A patient lift's chest pad needs a rigid back. The pad is 270 mm wide, reaches 105 mm above and 151 mm below a cross beam, and may take the whole 1,177 N of a 120 kg user. Take the beam's centre as datum.

The beam, 50 mm high and 270 mm long, is welded to the pad's side of this part. The pad has M6 threads 80 mm to each side, 71 mm above and 97 mm below.

Two 5 mm crank plates, 15 to 20 mm from the middle, pass through to the beam and close round it, with a 50 mm high box tube between them. They are 66 mm high there and are welded on their outer sides.

The arms of two underarm bolsters slide in the beam. From the carer's side, two M8 screws a side pass through the beam's wall into nuts in these arms, 9 mm above and below centre. They sit at 47, 67, 87 or 107 mm to each side, for four widths. An M10 x 1 index pin goes in at 124 mm, in a DIN 929 nut welded to this part, with a 12.5 mm collar that enters the plate. Make 1,000 a year.

The beam stiffens the middle, so the plate only has to carry the pad's edges to it. I use 3 mm S355, laser-cut flat, 270 mm wide and 240 mm high with 20 mm corners. It reaches from 107 mm above the beam's centre to 133 mm below, past both rows of pad screws.

The window in the middle is 52 x 68 mm. It leaves 6 mm beside each crank plate for the weld and 1 mm above and below, so the plate can be slipped over both after they are joined.

All holes come off the laser in one go: four of 6.6 mm for the pad, sixteen of 9 mm for the clamp screws and two of 12.6 mm for the index pins' nuts. The sixteen and the two also serve as the drilling guide for the beam behind, once it is welded on, so the holes in both always line up.

The two index holes are sized for the weld nut's collar, not for the pin: the collar is 12.5 mm across, 2 mm more than a 10.5 mm hole that would just clear the M10 thread. The beam is drilled 12.5 mm through them before the nuts are welded on, and I ask its designer to show its two index holes at that size; the nut's thread alone holds the index pin.

The part in build123d (millimetres):

```python
"""Backplate: y runs up and z toward the pad; the beam's centre lies at y = -55."""

from build123d import *

sheet = 3
web = 4
crank_t = 5
plate = 6
box_w = 50
box_h = 30
leg_d = 28
clearance = {3: 3.4, 4: 4.5, 5: 5.5, 6: 6.6, 8: 9, 10: 11}
strip_screws = (-80, 80)
neck_r = 8
beam_b = -55
weld_room = 6
beam_strap, strap_room = 8, 1  # each crank plate runs on round the chest beam, and keeps its section square
slide_nut = 96
nut_rows = (-9, 9)
plunger_y = 124
plunger_hole = 12.6  # takes the 12.5 mm collar of the index pin's weld nut
chest_widths, chest_width = (300, 340, 380, 420), 380  # the settings between the bolsters, and the one in use
back_top = 52
back_bottom = -188
pad_y = 135
pad_strips = (16, -152)
bolster_w = 100
core_boss_l = 33
bolster_y = (chest_width + bolster_w) / 2
gusset_y = bolster_y - leg_d / 2
end_y = gusset_y - web - core_boss_l - plate
slide_ends = [end_y + (width - chest_width) / 2 for width in chest_widths]
width_holes = [(row, side * (end - slide_nut)) for side in (-1, 1) for end in slide_ends for row in nut_rows]
crank_y = box_h / 2 + crank_t
pad_screws = [(x, y) for x in strip_screws for y in pad_strips]
strap_window = (2 * (crank_y + weld_room), box_w + 2 * (beam_strap + strap_room), neck_r)  # clears the crank plates' straps and their welds

with BuildPart() as back:
    with BuildSketch():
        with Locations((0, (back_top + back_bottom) / 2)):
            RectangleRounded(2 * pad_y, back_top - back_bottom, 20)
        with Locations((0, beam_b)):
            RectangleRounded(*strap_window, mode=Mode.SUBTRACT)
    extrude(amount=sheet)
    with Locations(*pad_screws):
        Hole(clearance[6] / 2)
    with Locations(*[(x, beam_b + row) for row, x in width_holes]):
        Hole(clearance[8] / 2)
    with Locations(*[(way * plunger_y, beam_b) for way in (-1, 1)]):
        Hole(plunger_hole / 2)

result = back.part
```
